A wafer robot's base hangs through a 254 mm frame opening and needs a skin round its lift drives. Heights are from the base's underside, angles anticlockwise from above.

- Foot: base plate 245 mm across, 12.7 mm thick, with M3 threads at 66°, 186° and 306°, 6.35 mm up.
- Top: a flange recess 250.2 mm across, its floor at 626 mm.
- Connector panels face 275° and 325°, 115 mm from the axis. Both have a rack connector 48 × 18.5 mm at 509 mm, with screws 29 mm either side. The first also has D connectors 53 mm wide at 479 mm and 31 mm wide at 457.5 mm. The second has a 24 mm vacuum coupling at 476 mm, 16 mm clockwise of centre, and an earth screw at 467.5 mm, 13.5 mm anticlockwise.
- Hands must reach the wiring from 180°. A separate flush door closes the way in, screwed to two strips welded inside the skin.
- Three 150 W motors inside give off heat.
- It carries no load. 150 a year.

With no load to carry, a rolled sheet is enough. I use 1.52 mm 5052, laser-cut flat with all its openings, rolled to 249 mm and welded along one seam. That leaves 2.5 mm to the frame all round, and about 0.5 mm of play over the base plate.

The height is 625.4 mm, 0.6 mm short of the recess floor, so the skin never props the flange. Three 3.4 mm holes take the foot screws.

Each panel gets one window round all its connectors. The first narrows from 69 to 41 mm below, where only the 9-pole connector sits.

The service opening spans 73 degrees, from 70 to 555 mm up. For the motors' heat there are two rings of 22 vents of 12 mm, at 40.5 and 585 mm, so that warm air leaves at the top and cool air enters below.

The cut edges are broken 0.25 mm on both faces, by brushing the flat sheet before it is rolled. With only the outside broken, where hands go in, a hand pulled back out would drag over sharp inner edges. Along the sides of the service opening the door's strips lie behind the skin, and a hand meets their edges instead, so I ask the strips' designer to break those 0.25 mm too.

The model, in FreeCAD:

```python
"""Shell."""

import FreeCAD as App
import Part
from FreeCAD import Vector

SHELL_D = 249
SHELL_T = 1.52
SHELL_IN, SHEET_BREAK = SHELL_D / 2 - SHELL_T, 0.25  # the cut edges of shell and door are broken so far by brushing
BASE_T = 12.7
SHELL_SCREWS = (66, 186, 306)
VENT_D, VENTS, VENT_START, VENT_ZS = 12, 22, 273.3, (40.5, 585)
DOOR_AT = 180
DOOR_HALF = 36.5
DOOR_Z0 = 70
DOOR_Z1 = 555
FLANGE_Z = 622
FLANGE_RECESS = 4
FLANGE_UNDER = FLANGE_Z + FLANGE_RECESS
SHELL_H = FLANGE_UNDER - 0.6
PANEL_AT, PANEL_HALF = 300, 25  # the two panels face 25 degrees to each side
PANEL_R = 115
WINDOW_1 = [(-34.5, 526.5, 5), (-34.5, 468.5, 3), (-20.5, 468.5, 2), (-20.5, 447.5, 3), (20.5, 447.5, 3), (20.5, 468.5, 2), (34.5, 468.5, 3), (34.5, 526.5, 5)]
WINDOW_2 = [(-33.5, 526.5, 5), (-33.5, 461, 7), (33.5, 461, 7), (33.5, 526.5, 5)]
CLEAR = {2.5: 2.9, 3: 3.4, 4: 4.5, 5: 5.5, 6: 6.6}


def facing(angle, r, z):
    """A place whose z points outward at that angle, with x level and y up."""
    turn = App.Rotation(Vector(0, 0, 1), angle + 90) * App.Rotation(Vector(1, 0, 0), 90)
    return App.Placement(turn.multVec(Vector(0, 0, r)) + Vector(0, 0, z), turn)


PANELS = [facing(PANEL_AT + side * PANEL_HALF, PANEL_R, 0) for side in (-1, 1)]


def side_hole(d, depth, places):
    """A hole that goes in along the -z of each place, from just outside it."""
    hole = Part.makeCylinder(d / 2, depth + 1, Vector(0, 0, -depth))
    return [hole.transformed(place.toMatrix()) for place in places]


def rounded(corners):
    """An outline through square corners (x, y, radius)."""
    points = [Vector(x, y, 0) for x, y, r in corners]
    arcs = []
    for i, (x, y, r) in enumerate(corners):
        corner = points[i]
        back = (points[i - 1] - corner).normalize()
        ahead = (points[(i + 1) % len(points)] - corner).normalize()
        inward = back + ahead
        middle = corner + inward * r - inward.normalize() * r
        arcs.append((corner + back * r, middle, corner + ahead * r))
    edges = []
    for i, (start, middle, end) in enumerate(arcs):
        edges.append(Part.LineSegment(arcs[i - 1][2], start).toShape())
        edges.append(Part.Arc(start, middle, end).toShape())
    return Part.Face(Part.Wire(edges))


def skin_edges(sheet):
    """The cut edges round the outer and inner faces of the shell, and round its openings."""
    skins = sorted(sheet.Faces, key=lambda face: face.Area)[-2:]
    return [e for skin in skins for e in skin.Edges if not e.isSeam(skin)]


shell = Part.makeCylinder(SHELL_D / 2, SHELL_H).cut(Part.makeCylinder(SHELL_IN, FLANGE_UNDER))

openings = side_hole(VENT_D, 4, [facing(VENT_START + 360 * k / VENTS, SHELL_D / 2, z) for z in VENT_ZS for k in range(VENTS)])
openings += side_hole(CLEAR[3], 4, [facing(a, SHELL_D / 2, BASE_T / 2) for a in SHELL_SCREWS])
for panel, window in zip(PANELS, (WINDOW_1, WINDOW_2)):
    openings.append(rounded(window).extrude(Vector(0, 0, 12)).transformed(panel.toMatrix()))
door = Part.makeCylinder(SHELL_D, DOOR_Z1 - DOOR_Z0, Vector(0, 0, DOOR_Z0), Vector(0, 0, 1), 2 * DOOR_HALF)
openings.append(door.rotated(Vector(0, 0, 0), Vector(0, 0, 1), DOOR_AT - DOOR_HALF))

shell = shell.cut(openings)
shell = shell.makeChamfer(SHEET_BREAK, skin_edges(shell))

result = shell
Part.show(result)
```
